A manipulator's outer arm can be offset sideways against its wall tube. This part joins the arm's fork to two ring bearings on the tube and turns ±30°.

Positions run along the axis, outward from the first bearing's wall-side face:
- Bearings 180 × 206 × 13 mm at 0 to 13 and 65 to 78. Their inner rings are held against moving apart.
- A fixed collar ends at −7.
- Fork plate, 230 mm across, against the face at 90. It has a 205.8 mm spigot, 3 mm long, and six M6 screws on a 218 mm circle.
- Jack bracket below, its flat foot 113 mm from the axis: M12 screws at 20 and 58, 12 mm dowels at 4 and 74. The jack acts at −45, 173 mm from the axis.
- Two M8 × 1 sensors at 39, 30° either side of the top.

Working torque is 1,100 N·m. Make 60 a year, for indoor use.

A ring with two bearing seats wants turning, so both seats can be bored in line. In 6061 aluminium a 230 mm outside diameter leaves 12 mm round the bearings, enough for the fork's M6 threads.

Between the seats the bore narrows to 199 mm. This land keeps the outer rings apart and so locates the sleeve both ways. It also leaves 13.5 mm of metal under the bracket's flat for the two M12 threads.

The jack pulls beyond the sleeve's end, so the dowels matter most. The torque gives 1,100 / 0.173 = 6.4 kN across the foot, and the nearer dowel takes 6.4 × 119 / 70 = 10.8 kN. In a hole 12 mm wide and 7 mm deep that is about 130 MPa, under half the alloy's yield. The dowel holes stop there, leaving 3 mm under the bearing seats.

The joint to the fork needs dowels as well. The same torque puts 1,100 / 0.109 = 10.1 kN on the M6 screws' circle, and six screws clamped with about 8.5 kN each hold only 6 × 8.5 × 0.15 = 7.7 kN by friction, so on screws alone the fork could slip and work them loose. The outer face therefore has two 6 mm dowel holes, 12 mm deep, on the 218 mm circle: one 30° above the level on one side, one 30° below it on the other, each midway between two screws. Each dowel takes half the force and presses on the aluminium with 5,050 / (6 × 12) = 70 MPa. The fork plate's designer is asked for two 6 mm holes right through the plate at the same places, reamed together with the sleeve's, for dowels 6 × 30 mm.

The sensor holes go right through, so the sensors can face the journal inside.

CAD program (build123d, mm):

```python
"""Index sleeve. Its axis is z, outward from the wall, and y is up; the first bearing's wall-side face is at z = 475."""

from math import cos, radians, sin
from build123d import *

X_INDEX = 30
EDGE = 0.5  # lead-in chamfer
SLIP, NIP = 0.1, 0.02  # a cutter's start above the face; off the radius of a seat that grips a bearing
PITCH = {3: 0.5, 4: 0.7, 5: 0.8, 6: 1, 8: 1.25, 10: 1.5, 12: 1.75, 16: 2}
SLEEVE_D, SLEEVE_Z, SLEEVE_FLAT = 230, (470, 565), 113
RING_BEARING, RING_Z, SENSOR_Z = (180, 206, 13), (475, 540), 514
X_JACK_Z = 430
X_TRUNNION_R = 173
BRACKET_SCREWS = (65, 103)
BRACKET_PINS, BRACKET_PIN_DEPTH = (49, 119), 7
X, Y, Z = Vector(1, 0, 0), Vector(0, 1, 0), Vector(0, 0, 1)


def polar(r, angle):
    return r * cos(radians(angle)), r * sin(radians(angle))


def facing(at, out):
    """A place on a face, with its z pointing out of the metal."""
    return Plane(origin=at, z_dir=out).location


def radial(angle, r, z):
    return Rot(0, 0, angle) * Pos(r, 0, z) * Rot(0, 90, 0)


def circle_of(count, r, z, out=Z, start=0):
    return [facing((*polar(r, start + k * 360 / count), z), out) for k in range(count)]


def moved(frame, places):
    return [frame * place for place in places]


def section(start, outside, inside=(), edge=EDGE):
    """Half section of a round piece from steps (diameter, up to z), with its outer corners chamfered."""
    def steps(runs):
        return [Vector(d / 2, z) for (d, to), since in zip(runs, [start, *(to for _, to in runs)]) for z in (since, to)]

    corners, points = steps(outside) + steps(inside or [(0, outside[-1][1])])[::-1], []
    for a, b, c in zip(corners[-1:] + corners, corners, corners[1:] + corners[:1]):
        u, v = a - b, c - b
        broken = edge and b.X and v.cross(u).Z > 0 and min(u.length, v.length) > 3 * edge
        points += [b + u.normalized() * edge, b + v.normalized() * edge] if broken else [b]
    with BuildSketch(Plane.XZ) as half:
        Polygon(*points, align=None)
    return half.sketch


def hole(places, d, depth, kind="drill", blind=False, sink=0):
    """Drilled, reamed, bored, flat-bottomed, tapped or fine-tapped holes. A blind thread is drilled three pitches deeper."""
    points = [(0, SLIP), (sink / 2 + SLIP, SLIP), (d / 2, (d - sink) / 2)] if sink else [(0, SLIP), (d / 2, SLIP)]
    points.append((d / 2, -depth))
    if blind and kind == "tap":
        points += [((d - PITCH[d]) / 2, -depth), ((d - PITCH[d]) / 2, -depth - 3 * PITCH[d])]
    r, z = points[-1]
    with BuildPart(mode=Mode.PRIVATE) as cutter:
        with BuildSketch(Plane.XZ):
            Polygon(*points, (0, z - 0.6 * r * blind), align=None)
        revolve(axis=Axis.Z)
    with Locations(*places):
        add(cutter.part, mode=Mode.SUBTRACT)


def tapped(places, size, depth, blind=True):
    hole(places, size, depth, "tap", blind)


def block(x, y, z, mode=Mode.ADD):
    with Locations((sum(x) / 2, sum(y) / 2, sum(z) / 2)):
        Box(x[1] - x[0], y[1] - y[0], z[1] - z[0], mode=mode)


X_BRACKET = Plane((0, -X_TRUNNION_R, X_JACK_Z), x_dir=Z, z_dir=-X).location
BRACKET_HOLES, BRACKET_PIN_HOLES = ([facing((x, X_TRUNNION_R - SLEEVE_FLAT, 0), -Y) for x in row] for row in (BRACKET_SCREWS, BRACKET_PINS))
X_SENSOR_HOLES = [radial(90 + side * X_INDEX, SLEEVE_D / 2, SENSOR_Z) for side in (-1, 1)]
FORK_SCREW_R = {"master": 109, "slave": 100}
FORK_PIN_HOLES = circle_of(2, FORK_SCREW_R["master"], SLEEVE_Z[1], start=30)  # midway between screws, reamed together with the fork plate

(back, front), seat = SLEEVE_Z, RING_BEARING[1] - 2 * NIP
with BuildPart() as p:
    revolve(section(back, [(SLEEVE_D, front)], [(seat, RING_Z[0] + RING_BEARING[2]), (199, RING_Z[1]), (seat, front)], 1), Axis.Z)
    block((-30, 30), (-SLEEVE_D, -SLEEVE_FLAT), SLEEVE_Z, Mode.SUBTRACT)
    tapped(circle_of(6, FORK_SCREW_R["master"], front), 6, 13)
    hole(FORK_PIN_HOLES, 6, 12, "ream", blind=True, sink=6.6)  # the dowels carry the torque that the screws' friction can't
    tapped(moved(X_BRACKET, BRACKET_HOLES), 12, 14, blind=False)
    hole(moved(X_BRACKET, BRACKET_PIN_HOLES), 12, BRACKET_PIN_DEPTH, "bore", sink=12.6)
    hole(X_SENSOR_HOLES, 8, 16, "fine")

result = p.part
```
